The control board of a toy quadcopter carries the gyro that keeps it level, and vibration from the rotors upsets the reading. Four mounts are to keep the board off its posts and screws.

- Board: 0.8 mm thick, about 5.5 g with its components, with a 3.2 mm hole at each corner.
- Post under each hole: flat top, 3.7 mm across.
- Screw: a shoulder of 2.2 mm diameter and 2.4 mm length that seats on the post, under a 4.2 mm head.
- The mount must fill the space between post, board and head without play.
- Vibration is at about 62 Hz from the rotors and 370 Hz from the motors in hover.
- Mounts go into the board before the board goes into the toy.
- Yearly need: 400,000.

A grommet of silicone, pressed in a mould that parts along its axis, with a loose pin for the bore. Silicone is soft and keeps its spring.

Its groove is 0.8 mm wide and 3.2 mm across, to suit the board and its hole. A lip of 1 mm lies on each side, so the free length is 2.8 mm. The screw's shoulder stops at 2.4 mm, which squeezes each lip by 0.2 mm. The shoulder sets the squeeze, and the fitter's hand does not.

The lips are 4.4 mm across and overlap the board by 0.6 mm all round. That is enough to hold it and little enough to button through the hole; 0.4 mm chamfers help them in.

The 2.2 mm bore leaves 0.5 mm of silicone between shoulder and board, so metal never touches the board sideways. How much of the 370 Hz gets through is to be tested.

The mounts alone don't keep the rotors' vibration from the gyro, though. Straight between post and board lies a ring of each lip from 3.2 to 3.6 mm across, or 2.1 mm². In silicone of about 30 Shore A (1 N/mm²), 1 mm thick, that gives 2.1 N/mm, and 17 N/mm for the eight lips. On these, 5.5 g swings at 280 Hz or more, and only what lies above 1.4 times that, 400 Hz, is weakened. So 62 Hz passes in full and 370 Hz may even grow. To weaken 62 Hz, the mounts would have to be 40 times softer, which silicone of this shape can't be. So the board's designer is asked to give the controller a second-order low-pass filter at 20 Hz on the gyro's reading, taken 1000 times a second. It leaves a tenth of the 62 Hz and less than a hundredth of the 370 Hz. It also delays the reading by about 11 ms, and the controller's gains are to be set for that.

The part in CadQuery (millimetres):

```python
"""Damper."""

import cadquery as cq

BOARD_T = 0.8
BOARD_HOLE = 3.2
DAMPER_D = 4.4
DAMPER_LIP = 1
SHOULDER_D = 2.2

groove = (
    cq.Workplane("XY")
    .circle(DAMPER_D)
    .circle(BOARD_HOLE / 2)
    .extrude(BOARD_T / 2, both=True)
)

damper = (
    cq.Workplane("XY")
    .cylinder(BOARD_T + 2 * DAMPER_LIP, DAMPER_D / 2)
    .edges("%CIRCLE")
    .chamfer(0.4)
    .cut(groove)
    .faces(">Z")
    .workplane()
    .hole(SHOULDER_D)
)

result = damper
```
